A boat motor's steel tube, 26 mm across, turns and slides in a cast barrel. Design the bearing for the barrel's ends; the same piece must fit both.

- Barrel: 36 mm outside; bore 30.5 mm at the end face, narrowing by 1 degree a side.
- A 5.5 mm hole through the barrel's wall, its centre 10.2 mm from the end face, is there to hold the bearing.
- Side load from the tube: up to 1.8 kN.
- The upper one also carries a collar with the motor's weight, up to 120 N, which turns on it. The lower one is struck by the pod when the motor is pulled right up.
- It runs wet, with grit, and without grease.
- Fitted by hand, without tools or glue.
- Quantity: 8,000 a year, two per motor.

Running wet and ungreased on steel points to acetal, and 8,000 a year to moulding. A 3 mm flange, 36 mm across like the barrel, carries the collar and takes the knock from the pod. The body is 16 mm long and follows the barrel's 1 degree taper, so it seats without a machined bore. The tube bears on the narrow middle of the bore, not on the full 19 mm, because the bore opens by 0.6 degrees a side toward its ends. Once 0.05 mm has worn or crept away there, the band is 2 × 0.05 mm / tan 0.6° = 9.5 mm long, and 1.8 kN is a mean pressure of 1.8 kN / (9.5 × 26 mm), about 7.3 MPa. Acetal yields near 65 MPa, so it carries that; a new bush is pressed harder until it has bedded in, which adds a little play.

The bore is 26.4 mm at its narrowest, 8 mm below the flange, and opens slightly toward both ends so that two core pins can leave it.

To hold it I use a barb 3 mm wide that stands about 0.5 mm proud and snaps into the barrel's hole. A 4 mm slot up the side, stopping 2 mm short of the flange, lets the body close as it is pushed in. The mould parts under the flange, with one slide for the barb.

The model, in CadQuery:

```python
"""Bush."""

from math import radians, tan
import cadquery as cq

TUBE_D = 26
BARREL_D = 36
BUSH_D, BUSH_L, BUSH_FLANGE, BUSH_DRAFT, TUBE_PLAY = 30.5, 16, 3, 1, 0.4
BARB_AT = 8
BARB_W = 3
CORE_DRAFT = 0.6

# flanged body, drafted toward its lower end
bush = (
    cq.Workplane("XZ")
    .polyline([
        (0, BUSH_FLANGE),
        (BARREL_D / 2, BUSH_FLANGE),
        (BARREL_D / 2, 0),
        (BUSH_D / 2, 0),
        (BUSH_D / 2 - BUSH_L * tan(radians(BUSH_DRAFT)), -BUSH_L),
        (0, -BUSH_L),
    ])
    .close()
    .revolve(360, (0, 0, 0), (0, 1, 0))
)

# barb
barb = (
    cq.Workplane("XZ")
    .polyline([
        (BUSH_D / 2 - 1, -BARB_AT),
        (BUSH_D / 2 + 0.4, -BARB_AT),
        (BUSH_D / 2 + 0.4, -BARB_AT - 1),
        (BUSH_D / 2 - 1, -BARB_AT - 6),
    ])
    .close()
    .extrude(BARB_W / 2, both=True)
)

# cored bore, widening from the middle toward both mouths
bore_r = (TUBE_D + TUBE_PLAY) / 2
bore = (
    cq.Workplane("XZ")
    .polyline([
        (0, BUSH_FLANGE),
        (bore_r + (BUSH_FLANGE + BUSH_L / 2) * tan(radians(CORE_DRAFT)), BUSH_FLANGE),
        (bore_r, -BUSH_L / 2),
        (bore_r + BUSH_L / 2 * tan(radians(CORE_DRAFT)), -BUSH_L),
        (0, -BUSH_L),
    ])
    .close()
    .revolve(360, (0, 0, 0), (0, 1, 0))
)

# slot through the wall, open at the lower end
slot = (
    cq.Workplane("XY", origin=(0, 0, -BUSH_L))
    .center(0, -TUBE_D / 2)
    .rect(4, 10)
    .extrude(BUSH_L - 2, taper=1)
)

result = bush.union(barb).cut(bore).cut(slot)
```
